The vertical axis of a screw-driving head has a cover folded from one sheet: front, top and a short rear flange. It is open at both sides, and this part closes one of them. 400 a year.

From the cover's lower front corner:
- Cover: 78 mm deep and 356 mm high outside. Its bends have outer radii of 8 mm at the top front and 3 mm at the top rear. It is 92 mm wide, and the whole may be at most 96 mm.
- Inside, a 92 mm wide back plate has M3 threads in its edges, 73 mm behind the front and 24, 86 and 184 mm up. They hold the finished cover.
- The cover is lifted off upward for service.
- Operators see and touch it.

Folding the sides from the same sheet as the front would leave open corners at the rounded top edge. A separate flat side, welded to the folded cover, follows that edge exactly.

It is 1.5 mm DC01 steel, laser-cut, then powder-coated together with the cover after welding. Two of them bring the width to 95 mm, inside the 96 mm.

The outline is the cover's own profile, 78 × 356 mm, with 8 mm and 3 mm radii at the top. Below the rear flange the plate keeps its full depth, so it laps over the back plate's edge and can be screwed there. Three 3.4 mm holes match the threads. The piece is flat, so one drawing serves left and right.

CAD program (OpenSCAD, mm):

```openscad
// Z cover side.

$fn = 96;

CLEAR_3 = 3.4;
SHEET = 1.5;
CHEEK_H = 36;
COVER_H = 32;
BRIDGE_Y = 330;
BEAM_Y = BRIDGE_Y + COVER_H;
Z_COVER_Y = 248;
Z_COVER_Z = [436, 792];
Z_COVER_R = 8;
PLATE_Y = [316, BEAM_Y - CHEEK_H];
Z_COVER_SCREWS = [for (z = [460, 522, 620]) [321, z]];

eps = 0.01;

// The side's outline, y across and z up, with its two top corners rounded.
module outline() {
    hull() {
        translate([Z_COVER_Y, Z_COVER_Z[0]])
            square([PLATE_Y[1] - Z_COVER_Y, SHEET]);
        translate([Z_COVER_Y + Z_COVER_R, Z_COVER_Z[1] - Z_COVER_R])
            circle(Z_COVER_R);
        translate([PLATE_Y[1] - 2 * SHEET, Z_COVER_Z[1] - 2 * SHEET])
            circle(2 * SHEET);
    }
}

module z_cover_side() {
    difference() {
        rotate([90, 0, 90])
            linear_extrude(SHEET)
                outline();
        for (p = Z_COVER_SCREWS)
            translate([-eps, p[0], p[1]])
                rotate([90, 0, 90])
                    cylinder(d = CLEAR_3, h = SHEET + 2 * eps);
    }
}

// Dimensioned from the machine's datums, kept about an origin of its own.
translate([0, -Z_COVER_Y, -Z_COVER_Z[0]])
    z_cover_side();
```
